We need one double gear that serves eight places in the wheel and brush drives of a small floor robot, 800,000 pieces a year.

It turns on a fixed 2 mm steel pin between two boss faces, 4.0 to 4.3 mm across, at 0 and 7.2 mm along the pin. Its driver is a pinion of 12 teeth, module 0.5, 20 degrees, profile shift +0.3, at a centre distance of 11.5 mm; the driver's teeth cover 0 to 3.5 mm. Your gear in turn drives a wheel of 34 teeth, module 0.5, shift -0.3, again at 11.5 mm, whose teeth lie between 3.7 and 6.7 mm. In some cases that wheel has 60 teeth, which lie between 3.7 and 7.2 mm, and its centre is at 18 mm.

The worst load is a stalled robot wheel, with 12.5 N at the output teeth. Top speed is about 1,800 rpm. The case is greased and closed, and the drive should be quiet.

The centre distances and mating teeth settle the counts: 34 teeth to be driven and 12 to drive, both of module 0.5. The small gear has a shift of +0.3, which thickens its roots, and the large one -0.3, which keeps the centres at 11.5 mm.

Acetal runs well on steel and, with grease, on itself, and injection moulding makes both gears in one shot, so no joint has to carry the torque. The small gear meets its wheel over 3 mm. With a form factor of about 0.3, 12.5 N gives 12.5 / (3 x 0.5 x 0.3) = 28 MPa at a stall. The roots are round to keep the peak down.

The large gear is 3 mm wide, but between hub and rim it thins to a 1.6 mm web, so that it cools evenly and stays round.

The bore is 2.2 mm, a free fit on the pin. At 6.8 mm overall the gear has 0.4 mm of end play in all.

The model, in build123d:

```python
"""Cluster gear."""

import math
from build123d import *

THIN = 1.6  # wall of small mouldings
DRAFT = 1
FINE_DRAFT = 0.6  # bosses, unless told; this gear's teeth and bore have none
PLAY = 0.2  # running fit, on the diameter
PIN_D = 2
MODULE = 0.5
SHIFT = 0.3
BACKLASH = 0.1
PINION_TEETH = 12
CLUSTER_TEETH = 34
FACE_W = 3
CLUSTER_L = 6.8
PIN_BOSS_D = 4


def tan(angle):
    return math.tan(math.radians(angle))


def toward(length, angle):
    """A step of that length, at an angle from +x."""
    return length * math.cos(math.radians(angle)), length * math.sin(math.radians(angle))


def outline(corners, radius=0):
    """A flat face through corners (x, y) or (x, y, radius)."""
    with BuildSketch() as sketch:
        Polygon(*[corner[:2] for corner in corners], align=None)
        for x, y, *own in corners:
            if round_by := own[0] if own else radius:
                fillet(sketch.vertices().sort_by_distance((x, y, 0))[0], round_by)
    return sketch.face()


def disc(radius, at=(0, 0)):
    return Face(Wire.make_circle(radius, Plane((*at, 0))))


def prism(face, z0, z1, draft=DRAFT):
    """The face, laid at z0 and drawn to z1; it narrows on its way by the draft."""
    solid = Solid.extrude(Pos(0, 0, z0) * face, (0, 0, z1 - z0))
    sides = [side for side in solid.faces() if abs(side.normal_at().Z) < 0.01]
    return solid.draft(sides, Plane((0, 0, z0), z_dir=(0, 0, z1 - z0)), draft) if draft else solid


def turned(section):
    """A section of (radius, z), as a face or its corners, turned about z."""
    return Solid.revolve(Plane.XZ * (section if isinstance(section, Face) else outline(section)), 360, Axis.Z)


def bosses(places, d, z0, z1, draft=FINE_DRAFT, mode=Mode.ADD):
    """Round bosses on the piece in work, d across at z0."""
    add([prism(disc(d / 2, place[:2]), z0, z1, draft) for place in places], mode=mode)


def holes(places, d, z0, z1, draft=0):
    """Cored holes in the piece in work, d across at z0."""
    bosses(places, d, z0, z1, draft, Mode.SUBTRACT)


def gear_outline(teeth, shift, module=MODULE):
    """Involute teeth of 20 degrees with round roots, one of them on +x."""
    pitch_r = module * teeth / 2
    base_r, root_r = pitch_r * math.cos(math.radians(20)), pitch_r + module * (shift - 1.25)
    foot_r, tip_r = pitch_r + module * (shift - 1), pitch_r + module * (shift + 1)
    thickness = module * (math.pi / 2 + 2 * shift * tan(20)) - BACKLASH / 2

    def involute(r):
        pressure = math.acos(min(base_r / r, 1))
        return math.tan(pressure) - pressure

    def flank(r, middle, way):
        return (*toward(r, middle + way * math.degrees(thickness / 2 / pitch_r + involute(pitch_r) - involute(r))), 0)

    radii, step, edges = (foot_r, (foot_r + tip_r) / 2, tip_r), 360 / teeth, []
    for middle in (k * step for k in range(teeth)):
        edges += [
            Edge.make_three_point_arc(*[flank(r, middle, -1) for r in radii]),
            Edge.make_line(flank(tip_r, middle, -1), flank(tip_r, middle, 1)),
            Edge.make_three_point_arc(*[flank(r, middle, 1) for r in reversed(radii)]),
            Edge.make_three_point_arc(flank(foot_r, middle, 1), (*toward(root_r, middle + step / 2), 0), flank(foot_r, middle + step, -1)),
        ]
    return Face(Wire(edges))


def toothed_wheel(teeth, width, hub_r, module=MODULE):
    """A gear on the piece in work, thinned to a web between hub and rim."""
    add(prism(gear_outline(teeth, -SHIFT, module), 0, width, 0))
    rim_r = module * (teeth / 2 - 4.4)
    add(turned([(hub_r, 0), (rim_r, 0), (rim_r - 0.2, width - THIN), (hub_r + 0.2, width - THIN)]), mode=Mode.SUBTRACT)


pinion_module = MODULE

with BuildPart() as gear:
    toothed_wheel(CLUSTER_TEETH, FACE_W, PIN_BOSS_D / 2 + 0.6)
    add(prism(gear_outline(PINION_TEETH, SHIFT, pinion_module), FACE_W, CLUSTER_L, 0))
    holes([(0, 0)], PIN_D + PLAY, 0, CLUSTER_L)

result = gear.part
```
